Needed: the large gear that takes the drive from a servo's motor and passes it to a small pinion on its own axis. Datum is the wheel's underside, sizes in mm.

- Driven at 6.45 centres by a brass pinion: 8 teeth, module 0.3, 20°, shift +0.54, tip diameter 3.22, teeth from -0.95 to +1.05.
- Reduction 4.3 to 4.5.
- The coaxial pinion is pressed in from above. Its toothed stub is 2.83 diameter, +0/-0.008, and 0.9 long, with a 0.15 chamfer at its lower end.
- Fixed walls stand at 5.53 radius, a floor at -0.35 that rises to -0.1 at the walls, and an overhanging post at +1.25.
- The gear runs on a fixed brass bush, 3.2 across, whose face is at -0.05.
- Torque 16 mN m at stall, both ways; up to 4,800 rpm.
- Greased; low mass and inertia matter.
- Yearly need: 50,000.

35 teeth on 8 give 4.375. The shift is -0.54, equal and opposite to the pinion's, so the centres stay at 6.45. The tip is 10.76 across and clears the walls by 0.15.

The motor pinion pushes with about 3.3 N. On a face of 0.9 that is 3.3 / (0.9 x 0.3) = 12 MPa before the tooth-form factor, so a thin disc is enough. It matches the stub's length and passes 0.35 under the post.

7075 keeps the inertia low, and hard anodising gives the flanks a wearing skin. The teeth are hobbed thinner by 0.06, because the coating takes back about 0.025 of the backlash.

The bore is 2.8, so the stub presses in by 0.022 to 0.03 and its teeth bite. Only the upper mouth is chamfered, by 0.15, as the stub enters there; the lower mouth stays sharp. It adds no grip, as the stub's own chamfer lies there, but it keeps a ring 0.2 wide to run on the bush, where a chamfer would leave 0.05.

The model, in CadQuery:

```python
"""First wheel."""

from math import acos, atan, cos, hypot, pi, radians, sin, tan
import cadquery as cq


class Gear:
    def __init__(self, module, teeth, shift, backlash, tip_d):
        self.module = module
        self.teeth = teeth
        self.shift = shift
        self.backlash = backlash
        self.tip_d = tip_d

    @property
    def pitch_r(self):
        return self.module * self.teeth / 2

    @property
    def tip_r(self):
        return self.tip_d / 2

    @property
    def root_r(self):
        return self.pitch_r + self.module * (self.shift - DEDENDUM)


WHEEL_1 = Gear(0.3, 35, -0.54, 0.06, 10.76)
PRESSURE_ANGLE, DEDENDUM, HOB_TIP_R = 20, 1.25, 0.38  # ISO 53 rack, in modules
GEAR_CHAMFER = 0.15
WHEEL_1_H = 0.9
STUB_1_D = 2.8


def polar(r, angle):
    return r * cos(angle), r * sin(angle)


def tooth_flank(gear):
    """(radius, half angle) up one side of a tooth: the fillet that the hob's round tip leaves, then the involute."""
    alpha, pitch_r, corner = radians(PRESSURE_ANGLE), gear.pitch_r, HOB_TIP_R * gear.module
    thickness = gear.module * (pi / 2 + 2 * gear.shift * tan(alpha)) - gear.backlash
    corner_depth = pitch_r - gear.root_r - corner
    corner_aside = thickness / 2 + corner_depth * tan(alpha) + corner / cos(alpha)
    flank = []
    for slope in (pi / 2 - (pi / 2 - alpha) * share for share in (0, 0.35, 0.6, 0.8, 1)):
        depth = corner_depth + corner * sin(slope)
        ahead = depth / tan(slope)
        flank.append((hypot(ahead, pitch_r - depth), (corner_aside - corner * cos(slope) + ahead) / pitch_r - atan(ahead / (pitch_r - depth))))
    foot_r = flank[-1][0]
    for r in (foot_r + (gear.tip_r - foot_r) * k / 5 for k in range(1, 6)):
        at_r = acos(pitch_r * cos(alpha) / r)
        flank.append((r, thickness / (2 * pitch_r) + (tan(alpha) - alpha) - (tan(at_r) - at_r)))
    return flank


def tooth_outline(gear):
    """Hobbed teeth, the first on +X."""
    flank, step = tooth_flank(gear), 2 * pi / gear.teeth
    outline = cq.Workplane("XY").moveTo(*polar(gear.root_r, -flank[0][1]))
    for a in (tooth * step for tooth in range(gear.teeth)):
        rising = [polar(r, a - half) for r, half in flank]
        falling = [polar(r, a + half) for r, half in reversed(flank)]
        outline = (
            outline.spline(rising[1:], includeCurrent=True)
            .threePointArc(polar(gear.tip_r, a), falling[0])
            .spline(falling[1:], includeCurrent=True)
            .threePointArc(polar(gear.root_r, a + step / 2), polar(gear.root_r, a + step - flank[0][1]))
        )
    return outline.close()


gear = WHEEL_1
width = WHEEL_1_H
bore = STUB_1_D

disc = (
    tooth_outline(gear)
    .extrude(width)
    .faces(">Z")
    .workplane(origin=(0, 0, width))
    .hole(bore)
)
mouth = disc.faces(">Z").edges("%CIRCLE").edges(cq.selectors.RadiusNthSelector(0))

result = mouth.chamfer(GEAR_CHAMFER)
```
